A drone's leg tube runs level under the body, wrapped in a rubber damper and held up in an arch-shaped hanger. Your part closes the arch from below.

The joint face is the datum, with the tube's centre on it.
- The damper's lower half is round, 47 mm across when free, and must be squeezed to 46 mm.
- The damper has a raised lip on each side, with 16 mm between the lips.
- The hanger offers two M6 threads, 32 mm either side of the centre.

The two metal faces must meet, so that the squeeze never depends on how hard someone tightens. After a hard landing the legs rebound and pull down on this part with about 2.5 kN. It lives outdoors in grit and spray. We need 240 a year.

It is a half ring with two ears, milled from 6061 flat bar, drilled in a jig and anodised.

The seat has a 23 mm radius, which takes 0.5 mm off the rubber all round. The ears' faces lie exactly on the tube's centre line, so they shut on the hanger and fix the squeeze. The part is 16 mm wide and drops between the damper's lips.

The ring's wall is 3.5 mm. Rebound puts 1.25 kN in each side: 1,250 / (3.5 × 16) = 22 MPa of direct pull, which leaves ample room for the bending on top.

The ears are 10 mm thick, with 6.6 mm holes. A 3.3 mm fillet blends each into the ring and ends 0.3 mm short of the M6 head, so the head sits flat.

The part in CadQuery (millimetres):

```python
"""Hanger cap. The joint face is y = 0, the tube's centre line is the z axis, and +y points down on the drone."""

import math
import cadquery as cq

CLEAR = {3: 3.4, 4: 4.5, 5: 5.5, 6: 6.6}  # ISO 273
HANGER_SEAT = 46
width, span, high, pitch, screw, ear = 16, 76, 26.5, 32, 6, 10

ear_x = math.sqrt(high**2 - ear**2)  # where the ear's top meets the outer arc

# this cap has no gap to the tube's middle, so that it shuts on the hanger
piece = (
    cq.Workplane("XY")
    .workplane(offset=-width / 2)
    .moveTo(-span / 2, 0)
    .lineTo(-span / 2, ear)
    .lineTo(-ear_x, ear)
    .threePointArc((0, high), (ear_x, ear))
    .lineTo(span / 2, ear)
    .lineTo(span / 2, 0)
    .lineTo(HANGER_SEAT / 2, 0)
    .threePointArc((0, HANGER_SEAT / 2), (-HANGER_SEAT / 2, 0))
    .close()
    .extrude(width)
)

piece = (
    piece.edges("|Z")
    .edges(cq.selectors.BoxSelector((-ear_x - 1, ear - 1, -width), (ear_x + 1, ear + 1, width)))
    .fillet(3.3)
)

holes = (
    cq.Workplane("XZ", origin=(0, ear, 0))
    .pushPoints([(pitch, 0), (-pitch, 0)])
    .circle(CLEAR[screw] / 2)
    .extrude(ear)
)

result = piece.cut(holes)
```
